Air at up to 1.65 bar, and suction of 0.45 bar, has to pass from a polyurethane tube, 4 mm outside and 2.5 mm bore, into the solid silicone root of a soft finger actuator. Take the root's rear face as datum, with the axis square to it. A 2.4 mm square passage starts 8 mm inside, and a steel bar crosses the root from 9.25 mm. In the slimmest root there is only a round boss of silicone, 8.5 mm across, about this axis. The tube's end should come right up to the face. The joint sees damp, finger movement and the odd tug, and must not leak or blow out. We need 100 a year.

Rubber can't be clamped reliably in an 8.5 mm boss, so the silicone is cast round the fitting and the shape does the holding. Shape alone doesn't seal, as silicone doesn't stick to bare brass and air would creep out along the shank. So the part inside the root is degreased and coated with a primer for silicone before casting, and that bond keeps the air in. Everything is round, so it is turned from brass bar, 15 mm long with a 1.5 mm bore.

Inside the root, two flanges 5.5 mm across and 1 mm thick stand on a 3.2 mm shank. They leave 1.5 mm of silicone round them in the boss. At relief pressure the blow-out force is 0.165 MPa × 24 mm² = 4 N, and each flange has 16 mm² of shoulder to take it. The inner end stops at 8 mm, where the passage starts, and clears the steel bar by 1.25 mm.

A 4.4 mm collar ends flush with the rear face, so the 4 mm tube stops on metal and not on soft rubber. Outside it, 7 mm of hose tail carries two teeth of 3.2 mm crest, which stretch the 2.5 mm bore, and a 2.3 mm tip starts the tube.

The model, in FreeCAD:

```python
"""Inlet barb."""

import FreeCAD as App
import Part
from FreeCAD import Vector

AIR_D = 1.5  # bore, from end to end
BARB_D, BARB_CREST, BARB_TIP, BARB_TOOTH = 2.7, 3.2, 2.3, 2.2
INLET_OUT, INLET_IN, INLET_SHANK = 7, 8, 3.2
FLANGE_D, FLANGE_T, FLANGE_AT = 5.5, 1, 3
COLLAR_D, COLLAR_H = 4.4, 1


def tail_profile(out):
    """Radius and height of a hose tail for 4 x 2.5 tube: two teeth, from its neck to its tip."""
    back, front = out - 2 * BARB_TOOTH, out - BARB_TOOTH
    return [(BARB_D / 2, back), (BARB_CREST / 2, back), (BARB_D / 2, front), (BARB_CREST / 2, front), (BARB_TIP / 2, out)]


def inlet_profile():
    flanges = [(r, z) for low in (-INLET_IN, -FLANGE_AT - FLANGE_T) for r, z in ((INLET_SHANK / 2, low), (FLANGE_D / 2, low), (FLANGE_D / 2, low + FLANGE_T), (INLET_SHANK / 2, low + FLANGE_T))]
    return [*flanges[1:], (INLET_SHANK / 2, -COLLAR_H), (COLLAR_D / 2, -COLLAR_H), (COLLAR_D / 2, 0), (BARB_D / 2, 0), *tail_profile(INLET_OUT)]


outside = inlet_profile()
bore = AIR_D

profile = [*outside, (bore / 2, outside[-1][1]), (bore / 2, outside[0][1])]
points = [Vector(r, 0, z) for r, z in profile]
face = Part.Face(Part.makePolygon(points + points[:1]))
piece = face.revolve(Vector(0, 0, 0), Vector(0, 0, 1), 360)

result = piece
Part.show(result)
```
